The upper end of an electric cylinder needs closing. The part also guides the rod and takes the blow if the piston overruns.

Heights are from the barrel's end face:
- Barrel: 49 mm bore, about 57 mm outside, four tapped M4 holes on a 42 mm square.
- Rod: 15.93 mm, sliding and turning, in a bronze bush 16 × 20 × 10.
- Wiper 16 × 22 × 4 at the outer end, its lip 1 mm proud.
- Polyurethane bumper, 38 outside, 28 inside and 10 thick, with its upper face at +2.5 mm. It bulges when struck.
- The rod's end fitting comes down to +21.5 mm at worst.

The bumper passes on 7 kN. Bush and wiper must line up with the barrel's bore. Dusty indoor air; 180 a year.

Everything here depends on one axis, so I mill spigot, bumper room and bush seat from below in one set-up, from one zero. The material is 6061-T6, anodised black.

A 48.97 mm spigot, 3 mm long, centres the cap in the barrel. The bumper sits in a shallow 38.2 mm seat, with a 44 mm room round it to bulge into. The bush follows directly above, and a 1.5 mm land separates it from the wiper.

The plate is 58 mm square and only 8 mm thick. A 32 mm boss, 10 mm high, gives bush and wiper their depth. With the lip, the cap ends at +19 mm, 2.5 mm below the rod's fitting.

Four counterbored M4 screws hold it. The 7 kN blow puts 7,000 / (4 × 8.8 mm²) = 199 MPa on them, which stainless screws of class A2-70 carry, with their yield at 450 MPa.

The model, in FreeCAD:

```python
"""Front cap."""

import FreeCAD as App
import Part
from FreeCAD import Vector

LEAD_IN = 0.5
CLEAR = {2.5: 2.9, 3: 3.4, 4: 4.5, 5: 5.5, 6: 6.6, 8: 9}  # ISO 273 medium
SQUARE = ((1, 1), (-1, 1), (-1, -1), (1, -1))
STROKE = 200
FORK_BACK = 45
TIE = 21
HOUSING_L = 35
BARREL_L = 285
CAP_SQ, CAP_R, CAP_T, CAP_BOSS_D, CAP_BOSS_H, CAP_SINK_D, CAP_SINK = 58, 4, 8, 32, 10, 8, 3
S_BARREL = FORK_BACK + HOUSING_L
S_CAP = S_BARREL + BARREL_L
CAP_SPIGOT_D = 48.97
CAP_SPIGOT_L = 3
S_CIRCLIP = 129
CIRCLIP_T = 2
STOP_T = 3.5
SKIRT_L = 6
WEB_T = 7
BUSH_D, BUSH_L, WIPER_D, WIPER_L, ROD_HOLE = 20, 10, 22, 4, 16.5
BUMPER_D = 38
BUMPER_T = 10
BUMPER_SEAT = 0.5
BUMPER_ROOM_D = 44
OVERRUN, SQUEEZE_ROOM = 3, 4
S_STOP = S_CIRCLIP + CIRCLIP_T + STOP_T
S_CARRIER = S_STOP + SQUEEZE_ROOM + OVERRUN
S_BUSH = S_CARRIER + SKIRT_L + WEB_T + STROKE + OVERRUN + BUMPER_T
UP = Vector(0, 0, 1)
DOWN = Vector(0, 0, -1)


def corners(x, y=None):
    return [(a * x, b * (x if y is None else y)) for a, b in SQUARE]


def seat(d, depth, z, way):
    """A flat-bottomed bore from height z along way, with a lead-in."""
    mouth = Vector(0, 0, z)
    lead_in = Part.makeCone(d / 2 + LEAD_IN, d / 2, LEAD_IN, mouth, way)
    bore = Part.makeCylinder(d / 2, depth - LEAD_IN, mouth + way * LEAD_IN, way)
    return lead_in.fuse(bore)


def spigot(d, length, z, way):
    """A pilot from height z along way, with a lead-in."""
    root = Vector(0, 0, z)
    pilot = Part.makeCylinder(d / 2, length - LEAD_IN, root, way)
    lead_in = Part.makeCone(d / 2, d / 2 - LEAD_IN, LEAD_IN, root + way * (length - LEAD_IN), way)
    return pilot.fuse(lead_in)


BUMPER_SEAT_D = BUMPER_D + 0.2
BUMPER_ROOM_L = S_BUSH - BUMPER_SEAT - S_CAP + CAP_SPIGOT_L


def make_front_cap():
    plate = Part.makeBox(CAP_SQ, CAP_SQ, CAP_T, Vector(-CAP_SQ / 2, -CAP_SQ / 2, 0))
    plate = plate.makeFillet(CAP_R, [e for e in plate.Edges if e.BoundBox.ZLength > CAP_T / 2])
    cap = plate.multiFuse([
        spigot(CAP_BOSS_D, CAP_BOSS_H, CAP_T, UP),
        spigot(CAP_SPIGOT_D, CAP_SPIGOT_L, 0, DOWN),
    ]).removeSplitter()

    for x, y in corners(TIE):
        cap = cap.cut(Part.makeCylinder(CLEAR[4] / 2, CAP_T + 2, Vector(x, y, -1)))
        cap = cap.cut(Part.makeCylinder(CAP_SINK_D / 2, CAP_SINK + 1, Vector(x, y, CAP_T - CAP_SINK)))

    top = CAP_T + CAP_BOSS_H
    cap = cap.cut(seat(BUMPER_ROOM_D, BUMPER_ROOM_L, -CAP_SPIGOT_L, UP))
    cap = cap.cut(Part.makeCylinder(BUMPER_SEAT_D / 2, BUMPER_ROOM_L + BUMPER_SEAT, Vector(0, 0, -CAP_SPIGOT_L)))
    cap = cap.cut(seat(BUSH_D, BUSH_L, S_BUSH - S_CAP, UP))
    cap = cap.cut(seat(WIPER_D, WIPER_L, top, DOWN))
    cap = cap.cut(Part.makeCylinder(ROD_HOLE / 2, top + CAP_SPIGOT_L, Vector(0, 0, -CAP_SPIGOT_L)))
    return cap.removeSplitter()


result = make_front_cap()
Part.show(result)
```
